The core on which a reel's 27 mm pressure hose is wound; 2,000 a year. Heights count from mid-length, positive toward the inlet. Angles run anticlockwise, seen from the inlet.

- Flange collars, 307.2 mm outside and 20 mm long, slide into both ends and are welded. The flange faces stand at +-147.5 mm, and their root radius takes up 3.2 mm.
- The hose comes up from inside through a zone centred at 188° and +40 mm. It heads 26° off the circumference, toward the far end as the angle grows. It needs a clear 135 x 37 mm.
- A clip-on rubber trim, 1.5 mm thick, for 1 to 2 mm sheet, guards the hose there.
- An M6 U-bolt with legs 33 mm apart along the axis holds the hose at 237° and -12 mm.
- Loads: 250 N of hose, a 150 N tug and 19 N m.
- Wet surroundings.

The loads are small for a tube this wide, so welding, the trim and weight decide the wall. I choose 1.2 mm 304 sheet. It suits spot welds to the collars and lies in the trim's range; 2 mm would add 1.8 kg.

The tube is 310 mm outside and 307.6 mm inside, which gives the collars 0.4 mm of play. It is 288 mm long, so its ends stop 3.5 mm short of the flange faces and clear the root radius.

The hose can't turn sharply, so it comes through the wall at a shallow angle and needs a long slot. The slot has round ends, measures 142 x 42 mm and follows the hose's slant. Inside the trim, 139 x 39 mm stays open. Two 6.6 mm holes take the U-bolt.

Slot and holes are laser cut in the flat sheet, which is then rolled and butt-welded. The seam goes on the opposite side, away from the cut-outs. Its bead is ground flush inside, where the collars have only 0.2 mm a side, and outside, where the hose lies. Passivating follows.

CAD program (CadQuery, mm):

```python
"""Barrel."""

from math import cos, degrees, pi, radians, sin
import cadquery as cq

M6_HOLE = 6.6
M6 = 6
FLANGE_AT = 147.5
CORE_D = 310
DRUM_T = 1.2
BARREL_L = 2 * (FLANGE_AT - 3.5)
OPENING_TURN, OPENING_AT, OPENING_L, OPENING_W, OPENING_SLANT = 188, 40, 100, 42, 26  # for the hose
HOSE_D = 27
CLAMP_TURN = 237
CLAMP_AT = -12
CLAMP_SPAN = HOSE_D + M6


def hose_opening():
    """A slot that lies on a helix round the barrel."""
    r = (CORE_D - DRUM_T) / 2
    run = OPENING_L * cos(radians(OPENING_SLANT))
    rise = OPENING_L * sin(radians(OPENING_SLANT))
    path = cq.Wire.makeHelix(2 * pi * r * rise / run, rise, r, lefthand=True)

    def section(end):
        a = -end * run / r
        return cq.Workplane(
            cq.Plane(
                origin=(r * cos(a), r * sin(a), end * rise),
                xDir=(cos(a), sin(a), 0),
                normal=(run * sin(a), -run * cos(a), rise),
            )
        )

    slot = section(0).rect(16, OPENING_W).sweep(path, isFrenet=True)
    for end, side in ((0, -1), (1, 1)):
        round_end = (
            section(end)
            .moveTo(0, side * OPENING_W / 4)
            .rect(16, OPENING_W / 2)
            .revolve(180, (0, 0, 0), (1, 0, 0))
        )
        slot = slot.union(round_end)
    return slot.rotate((0, 0, 0), (0, 0, 1), OPENING_TURN + degrees(run / r) / 2).translate(
        (0, 0, OPENING_AT - rise / 2)
    )


def make_barrel():
    clamp_holes = (
        cq.Workplane("YZ", origin=(CORE_D / 2, 0, CLAMP_AT))
        .rarray(1, CLAMP_SPAN, 1, 2)
        .circle(M6_HOLE / 2)
        .extrude(2 * DRUM_T, both=True)
        .rotate((0, 0, 0), (0, 0, 1), CLAMP_TURN)
    )
    return (
        cq.Workplane("XY")
        .circle(CORE_D / 2)
        .circle(CORE_D / 2 - DRUM_T)
        .extrude(BARREL_L)
        .translate((0, 0, -BARREL_L / 2))
        .cut(hose_opening())
        .cut(clamp_holes)
    )


result = make_barrel()
```
